Eight small pieces per quadcopter let motor screws hold a printed landing skid without crushing it.

- Stack, from below: M2 × 10 button-head screw with a 3.5 mm head, this piece, the skid's web (2 mm thick, 3.8 mm hole), a 4 mm arm, then the motor's base with 2.6 mm of thread.
- The screw may end no more than 4 mm above the arm; the windings start there.
- The ground is 3 mm below the web. Of each skid's two spacers, one sits in a recess 5.3 mm across and 3 mm deep; the other stands in the open. The screw's head, 1.3 mm high, must stay off the ground.
- The screw also holds the motor, so it may not slacken as the plastic creeps. Landings and vibration.
- Yearly number: 2,400.

Because these screws hold a motor, their clamping path has to be all metal up to the arm. The piece is a flanged sleeve turned from 6061 bar, with its neck standing on the arm.

The neck is 3.5 mm across for the 3.8 mm hole, and 1.96 mm long. The flange therefore squeezes the 2 mm web by 0.04 mm, about 2%: the skid sits firm, but the load goes through the metal.

The flange is 5 mm across, as much as the recess allows with easy fitting, and overlaps the web by 0.6 mm all round. At 1 mm high it puts the screw's end 10 − 1 − 1.96 − 4 = 3.0 mm above the arm. That fills the base's thread and stays 1 mm clear of the windings. The button head ends 0.7 mm off the ground. The bore is a plain 2.2 mm, since the head is flat underneath.

The model, in OpenSCAD:

```openscad
// Skid spacer, drawn upside down: on the quadcopter its neck points up, to the arm.

$fn = 96;

m2_clear = 2.2;
spacer_chamfer = 0.3;
skid_spacer_d = 5;
skid_spacer_h = 1;
skid_spacer_neck = 3.5;
skid_pinch = 0.04;  // the neck seats on the arm with the web squeezed 2%
skid_floor = 2;
eps = 0.01;

// A flanged sleeve that gives its screw a hard stop in a printed part. The flange stands on z = 0.
module spacer(flange_d, flange_h, neck_d, neck_l, bore) {
    difference() {
        union() {
            cylinder(d = flange_d, h = flange_h - spacer_chamfer);
            translate([0, 0, flange_h - spacer_chamfer])
                cylinder(d1 = flange_d, d2 = flange_d - 2 * spacer_chamfer, h = spacer_chamfer);
            translate([0, 0, -neck_l])
                cylinder(d = neck_d, h = neck_l + eps);
        }
        translate([0, 0, -neck_l - eps])
            cylinder(d = bore, h = neck_l + flange_h + 2 * eps);
    }
}

spacer(skid_spacer_d, skid_spacer_h, skid_spacer_neck, skid_floor - skid_pinch, m2_clear);
```
